Low on a mower's right side, between the wheels, a cover must hide the blade curtain and take the scrapes from kerbs and stones.

All in mm from the ground under the rear axle's middle; x forward, y left, z up.

- Two bosses of the structure behind it end at y = -199, at x = 165 and 255, z = 92. 3.9 screws come out through them from inside.
- The band above ends at z = 120. Its outer face runs from y = -218 at x = 130 to y = -206 at x = 286, and no gap should show under it.
- Rear tyre: up to x = 99. Front wheel: sweeps a radius of 85 about (405, -184).
- Stay inside the rear wheel caps, y = -237.5, and at least 45 above the ground.
- No visible fixings or mould marks.
- Yearly need: 30,000.

Scrapes and knocks in the cold and wet suit PP impact copolymer, which bends where a stiffer plastic would crack; plain PP homopolymer turns brittle near 0 °C. Its colour goes right through, so a scratch shows little. It is injection moulded with a 2.5 mm wall.

The skirt is a shallow dish, about 200 x 70 mm and 11 mm deep. Its sloping borders let a kerb slide off, and its face stays almost 8 mm inside the rear wheel caps. The upper rim reaches z = 124, outside the band and 4 mm above its edge, so the joint is lapped. The whole dish toes in by 4° to follow the band as the body narrows forward.

The lower rim is at z = 54. The ends stay about 9.5 mm from the rear tyre and 13 mm from the front wheel's sweep.

Two bosses reach back to y = -199 for the screws. A thin stub between them feeds the mould, so the gate mark stays behind the skirt.

The bosses' walls are up to 2.7 mm thick at the root, where 1.5 mm (60% of the skirt's wall) is the usual limit: on a plain 2.5 mm face, a sink mark would show over each boss. Thinner bosses won't do, as the screws need the 2.1 mm at the tip and the draft adds the rest. So a ring 2 mm wide and 0.8 mm deep is sunk into the back of the face round each boss, and the screw holes go equally deep into the face, which leaves 1.7 mm of wall there. The largest ball that fits in the root shrinks from 2.5 + 2.67² / (4 x 2.5) = 3.2 mm to 1.7 + 2.67² / (4 x 1.7) = 2.75 mm. That is within 1% of the 2.73 mm that a 1.5 mm boss wall would give on the plain face, so the skirt keeps to the ban on mould marks.

CAD program (CadQuery, mm):

```python
"""Right skirt."""

import math
import cadquery as cq

WALL = 2.5  # covers
SCREW_PILOT = 3.1
LEFT = (0, 1, 0)
SKIRT_RIM = [(130, 124), (286, 124), (311, 104), (309, 88), (293, 54), (119, 54), (108, 86)]
SKIRT_FACE = [(144, 101), (268, 101), (275, 97), (276, 88), (272, 67), (143, 67), (141, 86)]
SKIRT_Y, SKIRT_TOE, SKIRT_DEPTH = 219.5, 4, 11  # y of the rim at the rear end; toe-in in degrees
SKIRT_SCREWS, SKIRT_SEAT = [(165, 92), (255, 92)], 199  # x, z; y of the bosses' ends
SKIRT_SPRUE = (200, SKIRT_SEAT, 92)  # the stub that the skirt is fed through
SINK_RING = (12, 0.8)  # diameter and depth of the ring round each boss's root, which keeps sink marks off the face


def slope(degrees):
    return math.tan(math.radians(degrees))


def outline(points, radius, by, level):
    """A closed wire through the clockwise points, with rounded corners, moved inward."""
    spots = [cq.Vector(*p) for p in points]
    arcs = []
    for before, corner, after in zip(spots[-1:] + spots, spots, spots[1:] + spots[:1]):
        come, go = (corner - before).normalized(), (after - corner).normalized()
        first, last = cq.Vector(-come.y, come.x), cq.Vector(-go.y, go.x)  # outward
        middle = (first + last).normalized()
        centre = corner - middle * (radius / middle.dot(first))
        arcs.append([centre + way * (radius - by) for way in (first, middle, last)])
    wire = skirt_plane().workplane(offset=level).moveTo(arcs[-1][2].x, arcs[-1][2].y)
    for start, middle, end in arcs:
        wire = wire.lineTo(start.x, start.y).threePointArc((middle.x, middle.y), (end.x, end.y))
    return wire.close().val()


def is_flat(face):
    """Whether a side has four straight edges in one plane."""
    if any(abs(e.Length() - (e.endPoint() - e.startPoint()).Length) > 1e-7 for e in face.Edges()):
        return False
    a, b, c, d = [v.Center() for v in face.Vertices()]
    return abs((b - a).cross(c - a).dot(d - a)) < 1e-6


def faceted(wires):
    """A ruled solid through the wires, with true planes for its flat sides."""
    faces = []
    for face in cq.Solid.makeLoft(wires, True).Faces():
        if is_flat(face):
            sides = [cq.Edge.makeLine(e.startPoint(), e.endPoint()) for e in face.Edges()]
            face = cq.Face.makeFromWires(cq.Wire.assembleEdges(sides))
        faces.append(face)
    return cq.Solid.makeSolid(cq.Shell.makeShell(faces))


def rod(at, way, d, length, draft):
    """A round pin or hole from a point; with a draft it grows along its way."""
    return cq.Solid.makeCone(d / 2, d / 2 + length * slope(draft), length, cq.Vector(*at), cq.Vector(*way))


def boss(tip, way, length, d):
    """A screw boss from its tip toward its root."""
    return rod(tip, way, d, length, 0.6)


def pilot(mouth, way, depth, d=SCREW_PILOT):
    """The cored hole for a thread-forming screw."""
    return rod(mouth, way, d + 0.05, depth, -0.55)


def skirt_plane():
    return cq.Workplane(
        cq.Plane(
            origin=(0, SKIRT_Y + SKIRT_RIM[0][0] * slope(SKIRT_TOE), 0),
            xDir=(1, -slope(SKIRT_TOE), 0),
            normal=(-slope(SKIRT_TOE), -1, 0),
        )
    )


def skirt_body(wall=0.0):
    return cq.Workplane(
        obj=faceted(
            [
                outline(SKIRT_RIM, 8, wall, wall),
                outline(SKIRT_RIM, 8, 1.2 + wall, -3 + wall * 0.6),
                outline(SKIRT_FACE, 4, wall * 0.2, wall - SKIRT_DEPTH),
            ]
        )
    )


def make_left_skirt():
    skirt = skirt_body().cut(skirt_body(WALL))
    for x, z in SKIRT_SCREWS:
        reach = SKIRT_Y + SKIRT_DEPTH - 1.2 - (x - SKIRT_RIM[0][0]) * slope(SKIRT_TOE) - SKIRT_SEAT
        # the ring's floor is parallel to the face; the boss fills its middle
        ring = skirt_body(WALL - SINK_RING[1]).intersect(
            cq.Workplane(obj=rod((x, SKIRT_SEAT + reach - 4, z), LEFT, SINK_RING[0], 6, -1))
        )
        skirt = (
            skirt.cut(ring)
            .union(cq.Workplane(obj=boss((x, SKIRT_SEAT, z), LEFT, reach, 7.4)))
            .cut(cq.Workplane(obj=pilot((x, SKIRT_SEAT, z), LEFT, reach - 1.3 + SINK_RING[1])))
        )
    # the sprue ends halfway through the face's wall
    face_y = (
        SKIRT_Y
        - (SKIRT_SPRUE[0] - SKIRT_RIM[0][0]) * slope(SKIRT_TOE)
        + (SKIRT_DEPTH - WALL / 2) / math.cos(math.radians(SKIRT_TOE))
    )
    return skirt.union(cq.Workplane(obj=rod(SKIRT_SPRUE, LEFT, 2.4, face_y - SKIRT_SEAT, 0.6)))


piece = make_left_skirt()

result = piece.mirror("XZ")
```
